Where a robot's cables cross from a fixed duct into its swinging lower arm, they pass along the shoulder axis through an 80 mm hole in a 6 mm steel plate. Taking the plate's arm side as zero, the arm's outer face turns at 16 mm and a cover on it at 4 mm; within 66 mm of the axis the arm is open to a depth of 137 mm, and it swings through 225°. The guide must lead a braided bundle of 22 mm, which bends by 90° on the duct side and again inside the arm, to a clamp 215 mm from the axis that swings with it, across that gap without letting it touch the plate's edge or the arm's, in dusty air, on 1,200 robots a year.

The gap is the risk: a slack bundle could drop into it and be rubbed by the turning arm. The guide therefore reaches 30 mm from the plate, which is 14 mm past the arm's face.

It is turned from aluminium tube. A 79.4 mm spigot centres it in the plate's hole and ends flush with the duct side. There the bore opens over a 10 mm radius, because the bundle bends there into the duct. The bore is 56 mm, so a 22 mm bundle can wander as the arm swings.

The arm end has a 10 mm radius as well. The bundle bends there too, and is dragged round the mouth as the arm swings; the edges of a 1 mm chamfer would chafe the braid. The wall is 23 mm thick there and has room for the radius, which begins 20 mm from the plate, so the bore keeps its 56 mm until 4 mm past the arm's face.

The 102 mm body bears on the plate round the hole and clears the arm's cover by 15 mm. Four M4 threads on a 92 mm circle fit between spigot and rim, and take screws from the duct side, so no head faces the arm. The guide is painted.

The part in CadQuery (millimetres):

```python
"""Cable guide."""

import math
import cadquery as cq

PITCH = 0.7  # ISO 261
DUCT_PLATE = 6
BORE, D, WIDTH = 56, 102, 30
GUIDE_SEAT, GUIDE_FLARE = 80, 10
EDGE = 1

# GUIDE_SCREWS
SCREW_CIRCLE, SCREW_COUNT = 92, 4
SIZE, LENGTH = 4, 12

bore_r = BORE / 2
seat_r = (GUIDE_SEAT - 0.6) / 2
flange_r = D / 2
sag = GUIDE_FLARE * (1 - math.sqrt(0.5))

# the bundle bends over both mouths
guide = (
    cq.Workplane("XZ")
    .moveTo(bore_r + GUIDE_FLARE, -DUCT_PLATE)
    .lineTo(seat_r - EDGE, -DUCT_PLATE)
    .lineTo(seat_r, -DUCT_PLATE + EDGE)
    .lineTo(seat_r, 0)
    .lineTo(flange_r - EDGE, 0)
    .lineTo(flange_r, EDGE)
    .lineTo(flange_r, WIDTH - EDGE)
    .lineTo(flange_r - EDGE, WIDTH)
    .lineTo(bore_r + GUIDE_FLARE, WIDTH)
    .threePointArc((bore_r + sag, WIDTH - sag), (bore_r, WIDTH - GUIDE_FLARE))
    .lineTo(bore_r, -DUCT_PLATE + GUIDE_FLARE)
    .threePointArc((bore_r + sag, -DUCT_PLATE + sag), (bore_r + GUIDE_FLARE, -DUCT_PLATE))
    .close()
    .revolve(360, (0, 0), (0, 1))
)

# A tapped hole, whose pilot goes on and ends in the drill's point.
thread_end = math.ceil(LENGTH + 1.6 * PITCH) - DUCT_PLATE
pilot = round(SIZE - PITCH + 0.01, 1)
floor = thread_end + 2 * PITCH
tip = floor + pilot / 2 * math.tan(math.radians(20))

tapped = (
    cq.Workplane("XZ")
    .polyline([
        (0, 0),
        (SIZE / 2, 0),
        (SIZE / 2, thread_end),
        (pilot / 2, thread_end),
        (pilot / 2, floor),
        (0, tip),
    ])
    .close()
    .revolve(360, (0, 0), (0, 1))
    .val()
)
holes = (
    cq.Workplane("XY")
    .polarArray(SCREW_CIRCLE / 2, 0, 360, SCREW_COUNT)
    .eachpoint(lambda loc: tapped.moved(loc))
)

result = guide.cut(holes)
```
